- Keeps a vehicle's battery from sliding forward or back on the flat pan below it.
- Datum: the battery's centre, on the pan's upper face.
- Battery: 280 mm along the vehicle, 330 across, 125 high; 13 kg, with edges rounded to R6.
- Two hold-down straps, 30 wide, cross it 80 ahead of and 80 behind the centre. They hold it sideways too. Their feet stand on this part.
- M6 screws come up through the pan at 184 each side, under each strap.
- Frame rails limit the space to 145 ahead and behind, and 225 each side.
- Load: a 3 g jolt along the vehicle, 380 N.
- The battery comes out from below with the pan, so mass counts.
- Damp. 50 a year.

Between battery and rail there are only 5 mm at each end, so the stop has to be thin. I bend a 2 mm 5052 sheet into a shallow channel. Its flanges stand 281 mm apart inside, which gives the battery 0.5 mm of play at each end and leaves 2.5 mm to the rails.

The flanges are 22 mm high. If the 380 N acted right at the top, 20 mm above the base, the bend would see 7.6 N m. Over the battery's 330 mm width that is 35 MPa.

The channel is 392 mm wide, so it reaches under the straps' feet, and the same four M6 screws clamp pan, tray and straps together through 7 mm holes. The load passes through the flanges and the rim, so a 230 × 280 mm window with R20 corners is cut from the middle, which saves about 0.3 kg. Laser and press brake make it without a tool.

The part in CadQuery (millimetres):

```python
"""Battery tray. Its x runs along the vehicle."""

import cadquery as cq

SHEET = 2
SHEET_BEND = 2
CLEAR = {3: 3.4, 4: 4.5, 5: 5.5, 6: 7, 8: 8.5}
BATTERY = (330, 280, 125)
BATTERY_PLAY = 0.5
STRAP_Y = 80
STRAP_SCREW_X = 184

STRAP_SCREWS = [(s * STRAP_SCREW_X, t * STRAP_Y) for t in (1, -1) for s in (1, -1)]
STRAP_END_X = STRAP_SCREW_X + 12
BATTERY_TRAY_HEIGHT = 22

inner_width = BATTERY[1] + 2 * BATTERY_PLAY
inside = (
    cq.Workplane("XY", origin=(0, 0, SHEET))
    .box(inner_width, 2 * STRAP_END_X, BATTERY_TRAY_HEIGHT - SHEET, centered=(True, True, False))
    .edges("|Y and <Z")
    .fillet(SHEET_BEND)
)
strip = (
    cq.Workplane("XY")
    .box(inner_width + 2 * SHEET, 2 * STRAP_END_X, BATTERY_TRAY_HEIGHT, centered=(True, True, False))
    .edges("|Y and <Z")
    .fillet(SHEET_BEND + SHEET)
    .cut(inside)
)

window = (
    cq.Workplane("XY")
    .rect(BATTERY[1] - 50, BATTERY[0] - 50)
    .extrude(SHEET)
    .edges("|Z")
    .fillet(20)
)
screw_holes = (
    cq.Workplane("XY")
    .pushPoints([(y, x) for x, y in STRAP_SCREWS])
    .circle(CLEAR[6] / 2)
    .extrude(5, both=True)
)
tray = strip.cut(window).cut(screw_holes)

result = tray
```
